Between the crop rows a greenhouse robot runs on two heating pipes, 51 mm in diameter. This roller sits on a wheel's drive shaft, carries that corner on the pipe and keeps the robot on its track.

Positions are measured outward from the pipe's centreline:
- The shaft is 28 mm, with a parallel key 8 × 7 × 32 mm centred at 13 mm and sunk 4 mm.
- A shaft collar, 38 mm across, has its face at 37 mm and can take side thrust. A bearing housing begins at −15 mm.
- The room round the shaft is 134 mm across.
- The shaft's axis runs 50 mm above the pipe's crown.
- Load 800 N; drive torque up to 12 N m, where the roller slips.
- It must lead itself onto a pipe a few millimetres off line.
- Damp; quiet running on painted pipe. 120 a year.

The axis height fixes the tread at 100 mm diameter. I turn the roller from PA6, which doesn't rust and is kind to the pipe's paint. At 120 a year a mould isn't worth its wait.

The tread is 29 mm wide, from −14 to 15 mm. Outside it a 45-degree cone rises to a 128 mm rim, which leaves 3 mm to the housing. The pipe touches the cone after about 4 mm of drift, and the cone brings the robot back. That contact pushes the roller outward, against the shaft's collar, so the thrust has a solid stop.

The broached keyway takes the torque: 12 N m at 15.5 mm radius is 774 N, on 3 × 24 mm of key flank, about 11 MPa. An M6 set screw over the key holds the roller along the shaft. In damp air PA6 swells by about 1%, which over the 39 mm from the screw's thread to the far side of the bore lifts the screw some 0.4 mm off the key. The roller can then wander to the bearing housing and rub: the gap is 1 mm dry, and 0.5 mm once the roller's 51 mm width has swollen too. Retightening alone doesn't cure this, as the screw can come slack again before the next service. The flat-ended screw must therefore be changed for one with a 4 mm dog point, which stands 2 mm deep in a 4.5 mm hole drilled in the key: lifted by 0.4 mm, it still holds the roller. The screw must also be retightened at each service, so that it doesn't work its way out. Its hole lies at 10 mm, with its edge at 7 mm, beside the strip of tread that the pipe's crown can reach.

The part in build123d (millimetres):

```python
"""Rail roller. The cone outside the pipe leads the robot onto the rails, and pushes the roller against the shaft's collar.
z runs outward from the roller's inner end, which lies at -14 mm from the pipe's centreline. The places in the constants count from the robot's middle plane, with the centreline at 275."""

from build123d import *

ADD, CUT = Mode.ADD, Mode.SUBTRACT
LEAD_IN = 0.5
WHEEL_OUT = 383
HUB_BORE = 20
STUB_D = 14
BARREL_D = 28
SHAFT_KEYS = [(STUB_D, 5, 5, 3, 20, 233), (BARREL_D, 8, 7, 4, 32, 288), (HUB_BORE, 6, 6, 3.5, 50, WHEEL_OUT)]  # DIN 6885: shaft, width, height, seat depth, length, place
RAIL_TREAD_D, RAIL_FLANGE_D, RAIL_ROLLER_IN, RAIL_CONE, RAIL_RIM, RAIL_ROLLER_OUT = 100, 128, 261, 290, 304, 312  # for 51 mm pipes at a gauge of 550, with 4 mm of play each way
RAIL_SET_SCREW = 285  # beside the pipe's track


def block(x0, x1, y0, y1, z0, z1, mode=ADD):
    with Locations(((x0 + x1) / 2, (y0 + y1) / 2, (z0 + z1) / 2)):
        Box(abs(x1 - x0), abs(y1 - y0), abs(z1 - z0), mode=mode)


def holes(plane, points, d, depth):
    """Holes that go into the piece from a plane."""
    with Locations(*[plane.location * Pos(*p) for p in points]):
        Cylinder(d / 2, depth, align=(Align.CENTER, Align.CENTER, Align.MAX), mode=CUT)


def polygon(plane, points):
    """A sketch through corners (x, y) or (x, y, radius)."""
    area = sum(a[0] * b[1] - b[0] * a[1] for a, b in zip(points, points[1:] + points[:1]))
    with BuildSketch() as outline:
        Polygon(*[p[:2] for p in (points if area > 0 else points[::-1])], align=None)
        for x, y, r in (p for p in points if len(p) > 2):
            fillet(outline.vertices().sort_by_distance((x, y, 0))[0], r)
    return plane.location * outline.sketch


def steps(start, *lengths):
    """The side line (radius, z) of diameters that follow each other: (diameter, where it ends)."""
    ends = [start] + [z for _, z in lengths]
    return [(d / 2, z) for (d, _), a, b in zip(lengths, ends, ends[1:]) for z in (a, b)]


def turned(outside, inside=None, edge=LEAD_IN):
    """A body of revolution about z between two side lines, with its square outer corners chamfered."""
    line = outside + (inside or [(0, outside[0][1]), (0, outside[-1][1])])[::-1]
    corners = []
    for before, here, after in zip(line[-1:] + line, line, line[1:] + line[:1]):
        a, b = Vector(*here) - Vector(*before), Vector(*after) - Vector(*here)
        if edge and here[0] > 0 and a.cross(b).Z > 0 and abs(a.dot(b)) < 1e-6 and min(a.length, b.length) > 2 * edge:
            corners += [tuple(Vector(*here) + way.normalized() * edge)[:2] for way in (-a, b)]
        else:
            corners.append(here)
    revolve(polygon(Plane.XZ, corners), Axis.Z)


def keyway_top(key):
    return key[0] / 2 - key[3] + key[2] + 0.3


def keyway(key, z0, z1):
    block(0, keyway_top(key), -key[1] / 2, key[1] / 2, z0, z1, CUT)


cone, rim, width = (u - RAIL_ROLLER_IN for u in (RAIL_CONE, RAIL_RIM, RAIL_ROLLER_OUT))
with BuildPart() as piece:
    turned(steps(0, (RAIL_TREAD_D, cone)) + steps(rim, (RAIL_FLANGE_D, width)), steps(0, (BARREL_D, width)), 1)
    keyway(SHAFT_KEYS[1], 0, width)
    holes(Plane.YZ.offset(RAIL_TREAD_D / 2), [(0, RAIL_SET_SCREW - RAIL_ROLLER_IN)], 6, RAIL_TREAD_D / 2)

result = piece.part
```
